In three places a sheet-steel floor has to pass liquid to or from a drain hose: under a fuel tank, under a filler well in the roof, and in the base of the same generator set. We want one fitting for all three.

- The sheet is 1.5 thick with a 14.2 hole. Take the face on the hose's side as datum.
- Nothing may stand out on the sheet's far side; in the tank and the well, liquid would stay behind it.
- The hose has a 12 bore and a 19 outside, and is held by a worm clip 9 wide. It leaves square to the sheet, with at least 100 mm of free height.
- The joint to the tank must hold diesel under its own head, up to about 0.2 m.
- The loads are only the hose's weight and the pull of fitting it.
- The set stands outdoors and vibrates.
- Quantity: 1,200 a year.

One round fitting with a spigot, a collar and a hose tail does all three jobs. It is turned from S235 bar, which can be welded to the sheet and coated with it.

The spigot is 14 in diameter, so it centres itself in the 14.2 hole. It is 1.5 long, equal to the sheet, and therefore ends flush on the far side. The collar, 18 in diameter and 3 thick, rests on the datum face and gives the weld an edge that is thicker than the tail.

The tail ends 23 mm from the sheet. Its shank is 12 in diameter, with a 12.6 bead near the tip to keep the hose on and a tapered lead-in for pushing it over. Between collar and bead there are about 15 mm of shank, enough for the 9 mm clip. A 9 bore leaves 1.5 mm of wall.

CAD program (FreeCAD, mm):

```python
"""Drain nipple."""

import math
import FreeCAD as App
import Part
from FreeCAD import Vector

T = 1.5
DRAIN_HOSE = 12
TAIL_L = 23
TAIL_WALL = 1.5


def turned(*profile):
    """Revolves a profile of (radius, z) about the z axis."""
    points = [Vector(r, 0, z) for r, z in profile]
    face = Part.Face(Part.makePolygon(points + points[:1]))
    return face.revolve(Vector(0, 0, 0), Vector(0, 0, 1), 360)


def hose_tail(d, tip, root):
    """Profile of a tail for a hose of bore d: lead-in, bead and shank."""
    way = math.copysign(1, root - tip)
    return [(d / 2 - 0.6, tip), (d / 2 + 0.3, tip + 2.5 * way), (d / 2 + 0.3, tip + 3.5 * way), (d / 2, tip + 4.5 * way), (d / 2, root)]


def nipple_profile(d):
    return [*hose_tail(d, TAIL_L, 3), (d / 2 + 2.7, 3), (d / 2 + 3, 2.7), (d / 2 + 3, 0), (d / 2 + 1, 0), (d / 2 + 1, -T)]


d = DRAIN_HOSE

tail = turned((d / 2 - TAIL_WALL, TAIL_L), *nipple_profile(d), (d / 2 - TAIL_WALL, -T))

# Fillet where the shank meets the collar
root_edges = [
    e for e in tail.Edges
    if isinstance(e.Curve, Part.Circle)
    and abs(e.Curve.Radius - d / 2) < 1e-4
    and abs(e.Curve.Center.z - 3) < 1e-4
]
tail = tail.makeFillet(0.4, root_edges)

result = tail
Part.show(result)
```
